The turret of a robot arm is an open tub with cables and a grease nipple in it. This part covers its left rear quarter. Origin: the turret's axis, on the seat; x forward, y left.

- M5 threads: (19, 182), (−69, 170), (−170, 69), (−181, 29).
- The skirt's outside has a 195 mm radius. The seat ends at x = 72 in front, where the upper arm swings down past it.
- A column fills x = −111 to −40, y = 14 to 64. A hood's wall runs from (−219, −42) to (−150, 11), then along y = 11 to the column. Ahead of the column, as far as x = 62, a fixed bridge covers the tub up to y = 63.
- A duct stands at y = 198, from x = −62 forward.
- Cables touch the seat's plane from below.
- The upper arm sweeps over it: plate and screw heads must stay within 10 mm of the seat.
- A hose post stands at (−136, 227), fixed by an M5 from below; the hose pulls sideways with 50 N, 75 mm up.
- Give access to the nipple at (22, 84).
- Coolant drips on it; what gets past it leaves by drain holes in the tub's floor. 1,500 a year.

With 10 mm of height and cables right below, only a flat sheet fits. It is laser-cut from 3 mm S235 and painted. With a 5 mm screw head on top it reaches 8 mm, under the arm's sweep.

The outline follows its neighbours: the skirt's 195 mm radius outside, and 2 mm of gap at the column and along the hood's wall. A tab fills the corner toward the duct and stops 1 mm short of it. The front edge lies at x = 68, 4 mm inside the seat's end.

The hose post stands beyond the skirt, so the plate grows an ear there. The ear is about 95 mm wide where it leaves the skirt. The hose's pull bends it with 50 × 75 = 3,750 N mm. Beside the post's screw hole about 40 mm of width is left, which gives some 60 MPa in 3 mm of steel. A separate bracket would cost more than this bit of sheet.

A 20 mm hole over the nipple takes a rubber plug, so greasing doesn't mean lifting the plate.

CAD program (CadQuery, mm):

```python
"""Deck plate."""

import math
import cadquery as cq

SKIRT_R = 195
DECK_FRONT = 68  # the plate's front edge
DRUM_Y = 14
RISER_X = (-111, -40)
RISER_Y = (DRUM_Y, 64)
DUCT_Y = 198
CLEARANCE = {4: 4.5, 5: 5.5, 6: 6.6, 8: 9, 10: 11, 12: 13.5, 16: 17.5}


def polar(radius, degrees):
    return radius * math.cos(math.radians(degrees)), radius * math.sin(math.radians(degrees))


DECK_T = 3
GROMMETS = {"Deck plug": (20, DECK_T)}  # hole, wall
DECK_BOLTS = [polar(183, a) for a in (84, 112, 158, 171)]
TURRET_NIPPLES = [(22, 84)]
DECK_HOLDER = (-136, 227)


def deck_plate():
    (x, y), rear, side = DECK_HOLDER, RISER_X[0] - 2, RISER_Y[1] + 2

    # ear for the hose holder
    ear = (
        cq.Workplane("XY")
        .polyline([(x - 6, 100), (-64, 100), (-64, y - 18), (x + 14, y + 18), (x - 20, y + 12)])
        .close()
        .extrude(DECK_T)
        .edges("|Z")
        .edges(">Y or <X")
        .fillet(10)
    )
    duct = cq.Workplane("XY").center(-1, DUCT_Y - 21).rect(126, 40).extrude(DECK_T)
    limits = (
        cq.Workplane("XY")
        .polyline([(DECK_FRONT, side), (DECK_FRONT, 240), (-220, 240), (-220, -40), (-151, 13), (rear, 13), (rear, side)])
        .close()
        .extrude(DECK_T)
        .edges("|Z")
        .edges(cq.selectors.NearestToPointSelector((rear, side, DECK_T / 2)))
        .fillet(4)
    )

    return (
        cq.Workplane("XY")
        .circle(SKIRT_R)
        .extrude(DECK_T)
        .union(ear)
        .union(duct)
        .intersect(limits)
        .faces(">Z")
        .workplane(origin=(0, 0, 0))
        .pushPoints(DECK_BOLTS + [DECK_HOLDER])
        .hole(CLEARANCE[5])
        .faces(">Z")
        .workplane(origin=(0, 0, 0))
        .pushPoints(TURRET_NIPPLES)
        .hole(GROMMETS["Deck plug"][0])
    )


result = deck_plate()
```
